This panel closes the back of a bench-top laser control unit, in rooms at 15 to 35 °C. Positions are in mm from its middle, seen from outside.

- Opening: 424 x 117, with stops 1.8 high behind its long edges. Posts have 6-32 threads at (±205, ±43).
- Mains strain relief at (-25.5, -29): hole 12.7, horizontal flats 11.4 apart; 156 N outward pull.
- Fuse holder at (-57.5, -1): 12.7 thread, horizontal flats 11.5 apart.
- Inside, on 6-32 screws: transformer (-188, 21), (-118, 21); terminal strip (-71.5, -34), (-71.5, 24); lead clamp (8, -29.25), (8, 36.25); earth (-94.5, 37).
- Outside: laser supply, four M3 threads 48 x 72 apart about (160, 0). Its output lead, with an 18 x 9 moulded plug whose short ends are full half-rounds, enters at (160, 0) and leaves at (-25.5, 0) through a snap bushing (hole 19). Its 3.2 input lead enters at the lower edge.
- Quantity: 100 a year.

The cord's pull sets the thickness. The stops cannot resist an outward load, so the panel bends between corner screws 410 mm apart: 156 x 179.5 x 230.5 / 410 = 15,700 N·mm. At the cord's hole 79 mm of height is left, so 3 mm plate sees 15,700 x 6 / (79 x 3²) = 132 MPa. A 2 mm plate would see 298 MPa, beyond the yield of 6061-T6 (about 240 MPa).

Every feature goes straight through, so the panel is laser cut flat, with no tooling for 100 a year. At 423.2 x 116.4 mm it clears the opening by 0.4 mm at each end and 0.3 mm along each long edge. The 4.3 mm corner holes allow for error in the posts' spacing.

Flats keep the fuse holder and strain relief from turning. Two 19 mm holes pass the 18 mm plug. The lower notch, 357 mm wide, leaves 5.2 mm above the stop for the 3.2 mm lead. Five more 3.8 mm holes are spare.

CAD program (CadQuery, mm):

```python
"""Rear panel."""

import math

import cadquery as cq

WIDTH = 432
OPENING = 117
PANEL_T = 3
PLAY = 0.3
EDGE_R = 0.4
BLADE = 4
RAIL_L = WIDTH - 2 * BLADE
PANEL_W = RAIL_L - 2 * EDGE_R
PANEL_H = OPENING - 2 * PLAY
CLEAR6 = 3.8
CLEAR3 = 3.4
CORNER_HOLE = 4.3
FUSE_THREAD = (12.7, 1.058)
CORNER_PITCH = (410, 86)
SPARE_HOLES = [(-33.5, 35), (38, 35), (97, 35), (38, -30), (97, -30)]
NOTCH_W, NOTCH_H = 357, 7
FUSE_AT, BUSH_AT, CORD_AT, EARTH_AT, BOX_AT = (-57.5, -1), (-25.5, 0), (-25.5, -29), (-94.5, 37), (160, 0)
TRAFO_AT, TRAFO_SPAN = (-153, 21), 70
MAINS_AT, MAINS_SPAN, CLAMP_AT, CLAMP_SPAN = (-71.5, -5), 58, (8, 3.5), 65.5
BOX_PITCH = (48, 72)
HOLDER_FLATS = 11.5
BUSH_HOLE = 19
RELIEF_HOLE = 12.7
RELIEF_FLATS = 11.4


def spread(dx, dy, at=(0, 0)):
    """The corners of a rectangle about a point; two points where one side is 0."""
    return sorted({(at[0] + i * dx / 2, at[1] + j * dy / 2) for i in (-1, 1) for j in (-1, 1)})


TRAFO_SCREWS = spread(TRAFO_SPAN, 0, TRAFO_AT)
TAGS_SCREWS = spread(0, MAINS_SPAN, MAINS_AT) + spread(0, CLAMP_SPAN, CLAMP_AT)
BOX_SCREWS = spread(*BOX_PITCH, BOX_AT)


def flatted(d, flats, at):
    x, y = math.sqrt(d**2 - flats**2) / 2, flats / 2
    return (
        cq.Workplane("XY")
        .center(*at)
        .moveTo(-x, -y)
        .lineTo(x, -y)
        .threePointArc((d / 2, 0), (x, y))
        .lineTo(-x, y)
        .threePointArc((-d / 2, 0), (-x, -y))
        .close()
        .extrude(-PANEL_T)
    )


notch = cq.Workplane("XY").center(0, -OPENING / 2).rect(NOTCH_W, 2 * NOTCH_H).extrude(-PANEL_T)

panel = (
    cq.Workplane("XY")
    .rect(PANEL_W, PANEL_H)
    .extrude(-PANEL_T)
    .cut(notch)
    .cut(flatted(RELIEF_HOLE, RELIEF_FLATS, CORD_AT))
    .cut(flatted(FUSE_THREAD[0] + PLAY, HOLDER_FLATS + PLAY, FUSE_AT))
    .pushPoints(spread(*CORNER_PITCH))
    .hole(CORNER_HOLE)
    .pushPoints(SPARE_HOLES + TRAFO_SCREWS + TAGS_SCREWS + [EARTH_AT])
    .hole(CLEAR6)
    .pushPoints([BUSH_AT])
    .hole(BUSH_HOLE)
    .pushPoints(BOX_SCREWS)
    .hole(CLEAR3)
    .pushPoints([BOX_AT])
    .hole(BUSH_HOLE)  # passes the laser plug
)

result = panel
```
